This part holds the top of a pallet fork on its rail: it sits on the back of the fork's 100 x 38 mm shank, which is 42CrMo4 and is hardened afterwards, and it slides along a greased lip 16 mm thick at its edge, with a 20 degree flank behind and a rebate 17 mm deep. The rail pulls it away from the shank with 14.9 kN and bears on it with 7.7 kN, and the fork must survive three times both. The shank ends 52 mm above the lip's edge, and the frame's structure begins 37 mm behind the shank; with one on each fork and two forks a set, the need is 2,000 a year.

The hook must be hardened together with the shank, so it is the same 42CrMo4, sawn from bar and milled. It is 100 mm wide, the shank's full width, which steadies the fork against cocking as it slides.

The slot is 17.5 mm at its floor, 1.5 mm more than the lip, and opens along the same 20 degree flank. The finger reaches 12 mm into the 17 mm rebate. The whole hook is 35 mm deep, inside the 37 mm available. Above the slot the neck is 22 mm thick at the finger's root and sees about 50 MPa at the rated pull.

The weld is the harder part. Both ends are bevelled 12 mm at 60 degrees for groove welds. The top is mitred at 30 degrees, so the hook is 32 mm tall at the shank, and the shank stands almost 20 mm past it for a fillet.

CAD program (CadQuery, mm):

```python
"""Hook, drawn upside down. Welded on at y = 0; the floor of its slot is z = 0 and the finger points up, but down on the fork."""

from math import radians, tan
import cadquery as cq

RAIL_LIP = 16
FLANK = 20
HOOK_W, HOOK_T, HOOK_L, HOOK_MITRE, FINGER_L = 100, 35, 34, 30, 12
GROOVE_DEPTH, GROOVE_ANGLE = 12, 60
GROOVE_W = GROOVE_DEPTH * tan(radians(GROOVE_ANGLE))
HOOK_SLOT = RAIL_LIP + 1.5
mitre_angle = HOOK_MITRE

mitre = HOOK_T / 2 * tan(radians(mitre_angle))
hook = (
    cq.Workplane("YZ")
    .polyline([
        (0, FINGER_L - HOOK_L - mitre),
        (HOOK_T, FINGER_L - HOOK_L + mitre),
        (HOOK_T, FINGER_L),
        (HOOK_SLOT + FINGER_L * tan(radians(FLANK)), FINGER_L),
        (HOOK_SLOT, 0),
        (0, 0),
    ])
    .close()
    .extrude(HOOK_W / 2, both=True)
)
groove = (
    cq.Workplane("XY")
    .polyline([(HOOK_W / 2 - GROOVE_DEPTH, 0), (HOOK_W / 2, 0), (HOOK_W / 2, GROOVE_W)])
    .close()
    .extrude(HOOK_L, both=True)
)

result = hook.cut(groove).cut(groove.mirror("YZ"))
```
